A bath grab rail closes its inner jaw with a sliding arm, and this part keeps that arm straight. Distances run from the brace plate that closes its outer end, towards the bath.

- Slider: 25 mm square, on the guide's axis. Its tail is 3 mm from the brace when closed and 99 mm when open.
- Plastic bearings, 1.15 mm thick, lie above and below the slider, with 0.7 mm of total play. The upper one at the mouth seats in the guide's inner corners.
- A 25 mm square arm hangs under the slider. Its near face is at 131 mm when closed, with a 3 mm weld in the corner.
- An 8.1 mm plug stem enters from above at 138 mm to pin the mouth bearing.
- The guide lies on a plate from 34 to 114 mm; nearer the brace its floor is open below.
- Legs at each side leave 91 mm.
- Load: 2800 N along the slider, 65.5 mm below its axis.
- Water gets in and must get out.
- 30,000 a year.

Slider, bearings and play add up to a 28 mm bore. I use drawn S355 square tube, 35 x 3.5 mm, whose smooth bore needs no machining. Its corner radii are held within 0.1 mm because the mouth bearing seats there.

The load tips the slider with 183 N m. Ending the guide short of the hanging arm, at about 127 mm, would leave 28 mm of slider inside at full opening. I make it 154 mm long and notch the floor, so the roof reaches over the arm and 55 mm stays engaged. The notch is 27 mm long and 27 mm wide, which leaves 4 mm in front of the arm for its weld and 1 mm at each side. Its corners are R6.5.

With the floor gone, only the roof ties the side walls at the mouth, and the 3.5 mm wall is there for that.

The tube is sawn, then notched and drilled floor up in one set-up. An 8 mm hole takes the plug, and another drains the floor 12 mm from the brace, where it is open below.

The part in CadQuery (millimetres):

```python
"""Guide. Its origin is at the mouth."""

import cadquery as cq

GUIDE = 35  # drawn tube with a smooth bore, +0.2/0, its corner radius within 0.1; the next stock size up, which leaves room for the glides
GUIDE_WALL = 3.5  # for the mouth, whose roof has no floor to tie it
GUIDE_L = 154
NOTCH_L = 27  # in the floor, for the drop arm and its weld
NOTCH_W = 27
NOTCH_R = 6.5
DRAIN_FROM_BRACE = 12
PLUG_FROM_MOUTH = 16
PLUG_HOLE_D = 8


def square_tube(side, wall, length):
    """Along x from 0."""
    bore = (
        cq.Workplane("YZ")
        .rect(side - 2 * wall, side - 2 * wall)
        .extrude(length)
        .edges("|X")
        .fillet(wall)
    )
    return (
        cq.Workplane("YZ")
        .rect(side, side)
        .extrude(length)
        .edges("|X")
        .fillet(2 * wall)
        .cut(bore)
    )


notch = (
    cq.Workplane("XY")
    .rect(2 * NOTCH_L, NOTCH_W)
    .extrude(-GUIDE)
    .edges("|Z")
    .fillet(NOTCH_R)
)
plug_hole = (
    cq.Workplane("XY", origin=(PLUG_FROM_MOUTH, 0, GUIDE / 2))
    .circle(PLUG_HOLE_D / 2)
    .extrude(GUIDE_WALL, both=True)
)
drain_hole = (
    cq.Workplane("XY", origin=(GUIDE_L - DRAIN_FROM_BRACE, 0, -GUIDE / 2))
    .circle(PLUG_HOLE_D / 2)
    .extrude(GUIDE_WALL, both=True)
)

guide = square_tube(GUIDE, GUIDE_WALL, GUIDE_L).cut(notch).cut(plug_hole).cut(drain_hole)

result = guide
```
